Carries a spray nozzle below a drone's motor pod and feeds it.

- Datum: the lower face of the holder under the pod. The nozzle body's top face lies 90 mm below it, on the same vertical axis.
- Both faces have the same port: thread M12 x 1, at least 17 mm deep, with a counterbore 13 mm across and 2.5 mm deep at its mouth for a seal.
- Liquid: pesticide in water at up to 3.5 bar, about 0.6 L a minute.
- Hangs in the rotor's wash, in sun and grit, and is washed every day.
- The operator unscrews it to clear a blockage.
- 2,400 a year.

Two equal ports call for two equal ends, so the stem can't be fitted upside down. I turn it from 6061-T6 tube and anodise it against the spray mix. Metal threads also stand being undone in the field.

Between the ports it is 14 mm across and 90 mm long. Its shoulders cover the 13 mm counterbores and stop against both faces, which sets the nozzle's height without measuring. Each end has a 16 mm spigot with an M12 x 1 thread.

On a shank that is smooth and round all along a spanner finds no hold, and a wet or gloved hand slips when grit has tightened the thread. So I mill two flats, 12 mm across and 10 mm long, at the middle of its length; they leave 3 mm of wall round the bore and keep the ends equal.

The thread relief next to the shoulder doubles as the seal's seat. It is 10.5 mm across and 2.5 mm long, so a 1.5 mm O-ring lies in a 1.25 mm gap and is squeezed 17 %. The seal doesn't depend on how hard the stem is tightened.

The 6 mm bore keeps the flow at 0.35 m/s, so it loses next to no pressure, and leaves 2.25 mm of wall at the relief.

The part in build123d (millimetres):

```python
"""Nozzle stem. z = 0 is its lower shoulder, on the nozzle body's top face; the holder's lower face, the brief's datum, is at z = 90."""

from build123d import *

MOUNT_END = -82
STEM_D, STEM_END = 14, -172
STEM_BORE = 6
STEM_THREAD = 12
STEM_SPIGOT = 16
STEM_RELIEF = 2.5
STEM_FLATS, FLATS_LENGTH = 12, 10  # for a 12 mm spanner
ADD, CUT = Mode.ADD, Mode.SUBTRACT


def outline(points, plane=Plane.XY, r=0):
    with BuildSketch(plane) as sketch:
        Polygon(*points, align=None)
        if r:
            fillet(sketch.vertices(), r)
    return sketch.sketch


def spin(profile, axis=Axis.Z, mode=ADD):
    """Revolves (diameter, distance along the axis) pairs about Z, X or Y."""
    plane = Plane.XZ if axis == Axis.Z else Plane.YX if axis == Axis.X else Plane.XY
    revolve(outline([(d / 2, h) for d, h in profile], plane), axis, mode=mode)


STEM_LENGTH = MOUNT_END - STEM_END
STEM_TIP = [(STEM_THREAD - 1.4, 0), (STEM_THREAD, 0.7), (STEM_THREAD, STEM_SPIGOT - STEM_RELIEF), (STEM_THREAD - 1.5, STEM_SPIGOT - STEM_RELIEF), (STEM_THREAD - 1.5, STEM_SPIGOT), (STEM_D, STEM_SPIGOT)]

with BuildPart() as stem:
    half = [(STEM_BORE, -STEM_SPIGOT), *[(d, z - STEM_SPIGOT) for d, z in STEM_TIP]]
    spin([*half, *[(d, STEM_LENGTH - z) for d, z in reversed(half)]])
    with Locations(*[(side * (STEM_FLATS + STEM_D) / 2, 0, STEM_LENGTH / 2) for side in (1, -1)]):  # the spanner's flats
        Box(STEM_D, STEM_D, FLATS_LENGTH, mode=CUT)

result = stem.part
```
